- Cover for the back of a robot's left hand, over the four cylinders that drive the fingers.
- Datum: wrist axis, on the hand's middle plane. "Behind" means towards the back of the hand.
- Palm: its flat rear face lies 8.6 mm behind the datum, from 54 mm below the wrist to the hand's lower end at 130 mm. The hand is 80 mm wide there and narrows towards the wrist.
- Two 2.9 × 13 mm tapping screws come from the palm side, 61 mm down, at 8 mm to the thumb's side and 11 mm to the other. They stand 7.4 mm out of the palm's face.
- Cylinders: 12 mm wide, centred 9 and 27 mm to each side, from 75 to 111 mm down. Their backs lie 9.9 mm behind the datum, and their lower ends swing 0.8 mm further.
- Finger levers: they turn in open slots of the palm, 126 mm down, and reach 8.3 mm behind the datum.
- Room: 25 mm behind the datum.
- Takes knocks only. 30 a year.

The cylinders stand out of the palm by up to 2.1 mm, so the cover's flat inner face gets four grooves 2.5 mm deep, which leaves them 0.4 mm. Each is 12.5 mm wide and 41.5 mm long, longer than the cylinder, and 5.5 mm ribs stay between them. Below the grooves the flat face clears the finger levers by 0.3 mm.

The outside carries on the palm's rounded shape and lies 16 to 20 mm behind the datum along its middle. That leaves at least 3 mm over the grooves near the edges and more in the middle, so the piece stays a solid plate that takes a knock without inner ribs.

Both screws enter blind holes, 2.3 mm wide and 8.2 mm deep, so none shows on the back of the hand. The upper edge stops 0.3 mm short of the palm's step, to allow for paint and print tolerance.

PA12 powder printing suits the double curve at thirty a year. It is painted, with the mating face masked.

The part in build123d (millimetres):

```python
"""Hand back L."""

import math
from functools import cache
from itertools import accumulate
from build123d import *

KNUCKLE = 126
TAPPING_PILOT = 2.3
WRIST_YOKE = 38
FINGERS = {"index": -27, "middle": -9, "ring": 9, "little": 27}
KNUCKLE_X = -3
CYLINDER = (11, 12, 36)
CYLINDER_AT = (7.4, 48)
CYLINDER_PIN = 33
CYLINDER_SWING = 1.2
PLAY = 0.25
HAND_BACK_X, HAND_BACK_TOP, HAND_SCREWS = 8.6, -54, [(-8, -61), (11, -61)]
PALM_ROWS = [(-130, 16, -40, 40, 4), (-100, 18, -40, 40, 4), (-74, 19, -38.5, 38.5, 3.7), (-58, 20, -26, 26, 2.6), (-48, 20, -20, 20, 2)]


def block(x, y, z):
    return Solid.make_box(abs(x[1] - x[0]), abs(y[1] - y[0]), abs(z[1] - z[0]), Plane((min(x), min(y), min(z))))


def rod(d, start, end):
    way = Vector(end) - Vector(start)
    return Solid.make_cylinder(d / 2, way.length, Plane(start, z_dir=way))


def cut(*shapes):
    add(list(shapes), mode=Mode.SUBTRACT)


def keep(shape):
    add(shape, mode=Mode.INTERSECT)


def drill(places, d, depth, above=0):
    """Holes down the z axes of the places, in the part that is being built."""
    add([place * rod(d, (0, 0, above), (0, 0, -depth)) for place in places], mode=Mode.SUBTRACT)


def facing(point, way):
    """A place at that point whose z axis points that way."""
    return Plane(point, z_dir=way).location


FAR = 200
X = Vector(1, 0, 0)


def section(z, half, front, back, n_front, shift=0, n_back=None):
    """A closed curve at height z, widest at y = 0."""
    points = []
    for k in range(24):
        c, s = -math.sin(k * math.pi / 12), math.cos(k * math.pi / 12)
        n = n_back if n_back and s > 0 else n_front
        reach = (abs(c) ** n + abs(s) ** n) ** (-1 / n)
        points.append(Vector(shift + half * reach * c, (back if s > 0 else -front) * reach * s, z))
    return Wire([Edge.make_spline(points, periodic=True, parameters=list(range(25)))])


def evenly(rows):
    """Rows at even steps, on curves that pass through the given ones and never overshoot them."""
    steps = [math.hypot(b[0] - a[0], max(abs(v - u) for u, v in zip(a[1:4], b[1:4]))) for a, b in zip(rows, rows[1:])]
    rates = [[(v - u) / h for u, v in zip(a, b)] for a, b, h in zip(rows, rows[1:], steps)]
    slopes = [rates[0], *([2 * p * q / (p + q) if p * q > 0 else 0 for p, q in zip(a, b)] for a, b in zip(rates, rates[1:])), rates[-1]]
    marks, count, out = [0, *accumulate(steps)], min(max(round(sum(steps) / 12), 12), 24), []
    for i in range(count):
        run = i * marks[-1] / (count - 1)
        k = max(j for j in range(len(steps)) if marks[j] <= run)
        t, h = (run - marks[k]) / steps[k], steps[k]
        out.append([(1 + 2 * t) * (1 - t) ** 2 * a + t * (1 - t) ** 2 * h * p + t * t * (3 - 2 * t) * b + t * t * (t - 1) * h * q
                    for a, b, p, q in zip(rows[k], rows[k + 1], slopes[k], slopes[k + 1])])
    return out


def lofted(rows, wall=0, closed=(False, False)):
    """The smooth solid through rows; with a wall, the room inside it, which runs past the ends that aren't closed."""
    rows = evenly(rows)
    if wall:
        inner = []
        for k, row in enumerate(rows):
            a, b = rows[max(k - 1, 0)], rows[min(k + 1, len(rows) - 1)]
            leans = [math.atan2(abs(b[i]) - abs(a[i]), b[0] - a[0]) for i in (1, 2, 3)]
            rise = wall * sum(map(math.sin, leans)) / 3
            sides = [math.copysign(abs(row[i]) - (wall - rise * math.sin(lean)) / math.cos(lean), row[i]) for i, lean in zip((1, 2, 3), leans)]
            inner.append([row[0] + rise, *sides, *row[4:]])
        for end, near, way in ((0, 1, -1), (-1, -2, 1)):
            if not closed[end]:
                share = (rows[end][0] + way - inner[near][0]) / (inner[end][0] - inner[near][0])
                inner[end] = [a + (b - a) * share for a, b in zip(inner[near], inner[end])]
        rows = inner
    return Solid.make_loft([section(*row) for row in rows])


CYLINDER_NOSE = CYLINDER_AT[1] - CYLINDER_PIN
CYLINDER_TOP = CYLINDER_NOSE + CYLINDER[2]


def cylinder_pocket():
    wide, deep, _ = CYLINDER
    return Pos(CYLINDER_AT[0], 0) * block((-wide / 2 - CYLINDER_SWING, wide / 2 + CYLINDER_SWING), (-deep / 2 - PLAY, deep / 2 + PLAY), (CYLINDER_NOSE - 5, CYLINDER_TOP + 0.5))


@cache
def hand_body():
    with BuildPart() as solid:
        add([lofted(PALM_ROWS), rod(2 * PALM_ROWS[-1][1] - 0.4, (0, 0, -WRIST_YOKE), (0, 0, PALM_ROWS[-1][0] - 1))])
    return solid.part


def hand_back_region(by=0):
    return block((HAND_BACK_X, FAR), (-FAR, FAR), (-FAR, HAND_BACK_TOP - by))


@cache
def hand_back():
    with BuildPart() as piece:
        add(hand_body())
        keep(hand_back_region(0.3))
        cut(*(Pos(KNUCKLE_X, y, -KNUCKLE) * cylinder_pocket() for y in FINGERS.values()))
        drill([facing((HAND_BACK_X, y, z), -X) for y, z in HAND_SCREWS], TAPPING_PILOT, 8.2)
    return piece.part


side = 1
piece = hand_back()
side = side

result = piece if side > 0 else mirror(piece, Plane.YZ)
```
